A shelf in a robot's base is wanted, 1,000 a year. It carries the electronics, steadies the frame and holds the skirt. Depths are from the body's axis, heights from the floor.

- Four posts with M4 threads end at 196 mm, at (±105, 86 ahead) and (±112, 86 behind).
- Two 20 x 20 uprights at ±50 pass through, front faces 10 behind; each has a cross hole at 183.3.
- Circuit board, 170 x 118, centred 69 ahead, six fixings on an 80 x 108 grid.
- Computer, 260 g, centred 97 behind, M3 threads 86 x 56 apart in its base.
- Skirt fixings at 184.3 high: ±125, 136 ahead, and ±105, 138 behind.
- The battery, 170 wide with its top at 143, is lifted 50 and drawn out to the rear below.

Cables come up from both sides.

Light loads in several directions point to one bent sheet. 2.28 aluminium, laser cut, puts all the flat holes in place in one pass.

A tab, 124 wide, folds down against the uprights' front faces. Its two M5 clinch nuts take screws through the cross holes, so the uprights and the four posts hold the deck together. A window behind the tab lets uprights and cables through.

Four lugs, 18 wide, fold down for the skirt. The front pair has plain holes for screws from behind, the rear pair M4 clinch nuts for screws from outside. The rear lugs leave 192 between them, so the 170 battery passes; lifted by 50, its top is at 193, 3 below the deck and just clear of the heads of the computer's screws.

Two slots, 76 x 18, bring the cables up at the sides. The board stands on six pressed-in standoffs over a 120 x 56 opening.

The part in build123d (millimetres):

```python
"""Electronics deck. Four lugs carry the skirt; the pack passes between those at the rear.

z = 0 is the deck's underside, 196 above the floor; x = y = 0 is the body's axis, and -Y is ahead."""

from build123d import *

ALU = 2.28  # thickness of the deck's sheet
BEND = 2.5  # inside radius of all bends
CLEAR = {2.2: 2.5, 2.9: 3.3, 3: 3.4, 4: 4.5, 5: 5.5, 6: 6.6, 8: 8.4}  # clearance holes
CLINCH = {3: (4.2, 6.3, 1.5), 4: (5.4, 7.9, 2), 5: (6.4, 8.7, 2)}  # clinch nuts: hole, body, height
SPINE = 20
SPINE_X = 50
SPINE_Y = 20
SPINE_FACE = SPINE_Y - SPINE / 2
TAB_W, TAB_H, TAB_HOLE, WINDOW_REAR = 124, 23, 15, 54  # the tab that holds a deck on the spine
POSTS = [(-105, -86), (-112, 86), (105, -86), (112, 86)]
DECK = (244, -136, 138)
LUG_W = 18
FRONT_LUG_X = 125
REAR_LUG_X = 105
RIB_DROP = 22
RIB_HOLE = 14
BOARD_Y = -69
BOARD_HOLES = [(x, y) for x in (-80, 0, 80) for y in (-54, 54)]
COMPUTER_Y = 97
COMPUTER_HOLES = (86, 56)


def grid(w, h, x=0, y=0):
    return [(x + i * w / 2, y + j * h / 2) for i in (-1, 1) for j in (-1, 1)]


def mirrored(half):
    return [*half, *[(-x, y) for x, y in half[::-1]]]


def rod(start, way, d, length):
    return Solid.make_cylinder(d / 2, length, Plane(start, z_dir=way))


UP = (0, 0, 1)
DOWN = (0, 0, -1)
FRONT = (0, -1, 0)
BACK = (0, 1, 0)


def fold(corner, outward, along, t, width, height, holes=(), outline=None):
    """A flange and its bend. corner: the middle of the sharp outer edge; holes (x, y, d) and outline are measured from there, y along the flange."""
    r = BEND + t
    with BuildPart() as flange:
        with BuildSketch(Plane.YZ):
            with Locations((r, -r)):
                Circle(r)
                Circle(BEND, mode=Mode.SUBTRACT)
            Rectangle(r, r, align=(Align.MIN, Align.MAX), mode=Mode.INTERSECT)
        extrude(amount=width / 2, both=True)
        with BuildSketch() as leaf:
            if outline:
                add(outline)
            else:
                Polygon((-width / 2, r), (width / 2, r), (width / 2, height), (-width / 2, height), align=None)
                fillet(leaf.vertices().group_by(Axis.Y)[-1], 3)
            for x, y, d in holes:
                with Locations((x, y)):
                    Circle(d / 2, mode=Mode.SUBTRACT)
        extrude(amount=-t)
    return Plane(corner, x_dir=Vector(along).cross(Vector(outward)), z_dir=outward) * flange.part


def drilled(points, d):
    return [rod((x, y, -10), UP, d, 40) for x, y in points]


ALU_R = BEND + ALU
SPINES = [(-SPINE_X, SPINE_Y), (SPINE_X, SPINE_Y)]
BOARD_SCREWS = [(x, BOARD_Y + y) for x, y in BOARD_HOLES]


def spine_window():
    """The window through which spine and cables pass a deck, with the reliefs of its tab."""
    edge, w = SPINE_FACE - ALU_R, TAB_W / 2
    with BuildSketch() as window:
        Polygon(*mirrored([(w, edge), (w, edge - 3.5), (w + 3, edge - 3.5), (w + 3, WINDOW_REAR)]), align=None)
        fillet(window.vertices().group_by(Axis.Y)[0], 1.4)
        fillet(window.vertices().group_by(Axis.Y)[-1], 6)
    return window.sketch


def spine_tab(way):
    return fold((0, SPINE_FACE, ALU * (way == DOWN)), BACK, way, ALU, TAB_W, TAB_H, [(x, TAB_HOLE, CLINCH[5][0]) for x, _ in SPINES])


w, front, rear = DECK
nose, tail = FRONT_LUG_X + LUG_W / 2, REAR_LUG_X + LUG_W / 2
with BuildPart() as deck:
    with BuildSketch() as outline:
        Polygon(*mirrored([(nose, front + ALU_R), (nose, front + 20), (w / 2, front + 44), (w / 2, rear - 40), (tail, rear - 18), (tail, rear - ALU_R)]), align=None)
        fillet(outline.vertices().filter_by(lambda v: front + 10 < v.Y < rear - 10), 10)
        add(spine_window(), mode=Mode.SUBTRACT)
        with Locations((-100, -34), (100, -34)):
            SlotOverall(76, 18, rotation=90, mode=Mode.SUBTRACT)  # for the cables from below
        with Locations((0, BOARD_Y)):
            RectangleRounded(120, 56, 10, mode=Mode.SUBTRACT)
    extrude(amount=ALU)
    add(spine_tab(DOWN))
    for x, y, way, hole in ((FRONT_LUG_X, front, FRONT, CLEAR[2.9]), (REAR_LUG_X, rear, BACK, CLINCH[4][0])):
        add([fold((s * x, y, ALU), way, DOWN, ALU, LUG_W, RIB_DROP, [(0, RIB_HOLE, hole)]) for s in (1, -1)])
    add([*drilled(POSTS, CLEAR[4]), *drilled(BOARD_SCREWS, CLINCH[3][0]), *drilled(grid(*COMPUTER_HOLES, 0, COMPUTER_Y), CLEAR[3])], mode=Mode.SUBTRACT)

result = deck.part
```
